- Wheel axle of a small floor robot. One wheel is driven firmly, the other through a slipping clutch.
- Datum: midpoint between the wheels, x along the axle.
- Bearings: 2.15 mm bores, 2 mm long, from x ±18.25 outward, in a round room 45 mm across.
- Driven gear: 1.92 mm bore, must stop at x 2.47. The firm wheel, same bore, follows it from x 7.3 to 17.
- Slipping wheel: 3.15 mm bore, hub from x −16.8 to −13.0. It is pressed outward with 5.5 N by a washer 0.5 mm thick and a spring 4.3 mm long, held by a DIN 6799 clip, size 2.3. That force must not reach the bearings or the pressed hubs.
- Load: the wheels stand at x ±14. A hand on the robot puts up to 52 N on one of them.
- Runs dry at 165 rpm.
- 60,000 a year.

I start from 3 mm wire of C10C: the first blow draws both ends down to 2 mm, the second upsets a 6 × 0.9 mm collar.

The collar's face at x −16.8 stops the slipping wheel. The clip's groove, 2.3 mm at its root, takes the other end of the spring, so the 5.5 N closes within the steel. The groove is too deep to roll and is the only turned feature.

The 3 mm body ends in a shoulder at x 2.47, against which the gear is pressed home. From there the axle is 2 mm, with a knurl under gear and wheel to carry the torque.

With 52 N on the firm wheel, the near bearing takes 45 N and the bending moment is 45 × 5.25 = 236 N mm. That gives 300 MPa in the 2 mm section, not far below the 350 or so at which drawn C10 yields. The length is 42 mm, and nickel plating keeps rust off the dry bearings.

The model, in OpenSCAD:

```openscad
// Axle, standing on z from its end at the firm wheel: z = 21 - x.

$fn = 96;

FACE_MODULE = 0.6;
// pinions are shifted out and wheels in, in modules
SHIFT = 0.3;
PINION_ADDENDUM = 0.9;
PINION_TEETH = 10;
CROWN_CLEARANCE = 0.25;
PIN_D = 2;
SLIP_HUB_L = 3.8;
// headed from 3 mm wire, with both ends drawn down to PIN_D
AXLE_L = 42;
AXLE_BODY_D = 3;
AXLE_COLLAR_D = 6;
COLLAR_T = 0.9;
SHAFT_END = 0.3;
COLLAR_X = 16.8;  // the axle's collar, against which the slip wheel is pressed
AXLE_CROWN_NOSE = 1.5;
CLUTCH_L = 4.3;
CLUTCH_WASHER_T = 0.5;
CLIP_GROOVE_D = 2.3;
CLIP_T = 0.6;
CLIP_GROOVE_W = 0.65;
eps = 0.01;

function tip_r(teeth, shift, module_size) =
    module_size * (teeth / 2 + shift + (shift > 0 ? PINION_ADDENDUM : 1));

CROWN_ROOT = tip_r(PINION_TEETH, SHIFT, FACE_MODULE) + CROWN_CLEARANCE;  // from a pinion's axis to the root plane of its crown gear
CLUTCH_WASHER_X = SLIP_HUB_L - COLLAR_X;
CLUTCH_X = CLUTCH_WASHER_X + CLUTCH_WASHER_T;
CLIP_X = CLUTCH_X + CLUTCH_L;
SHOULDER_X = CROWN_ROOT - AXLE_CROWN_NOSE;

// The profile of a headed shaft with chamfered ends of PIN_D; steps: [height, diameter above it].
function stepped_rod(length, steps) =
    let (r = PIN_D / 2)  // knurled under each pressed hub but drawn plain
    concat(
        [[0, 0], [r - SHAFT_END, 0], [r, SHAFT_END]],
        [for (i = [0 : len(steps) - 1], d = [i == 0 ? PIN_D : steps[i - 1][1], steps[i][1]])
            [d / 2, steps[i][0]]],
        [[r, length - SHAFT_END], [r - SHAFT_END, length], [0, length]]
    );

AXLE_PROFILE = stepped_rod(AXLE_L, [
    [AXLE_L / 2 - SHOULDER_X, AXLE_BODY_D],
    [AXLE_L / 2 + COLLAR_X, AXLE_COLLAR_D],
    [AXLE_L / 2 + COLLAR_X + COLLAR_T, PIN_D]
]);
CLIP_GROOVE_Z = AXLE_L / 2 - CLIP_X - CLIP_T;

module washer(outer, hole, thickness) {
    difference() {
        cylinder(d = outer, h = thickness);
        translate([0, 0, -eps])
            cylinder(d = hole, h = thickness + 2 * eps);
    }
}

module axle() {
    difference() {
        rotate_extrude()
            polygon(AXLE_PROFILE);
        translate([0, 0, CLIP_GROOVE_Z])  // groove for the clutch's clip
            washer(AXLE_COLLAR_D, CLIP_GROOVE_D, CLIP_GROOVE_W);
    }
}

axle();
```
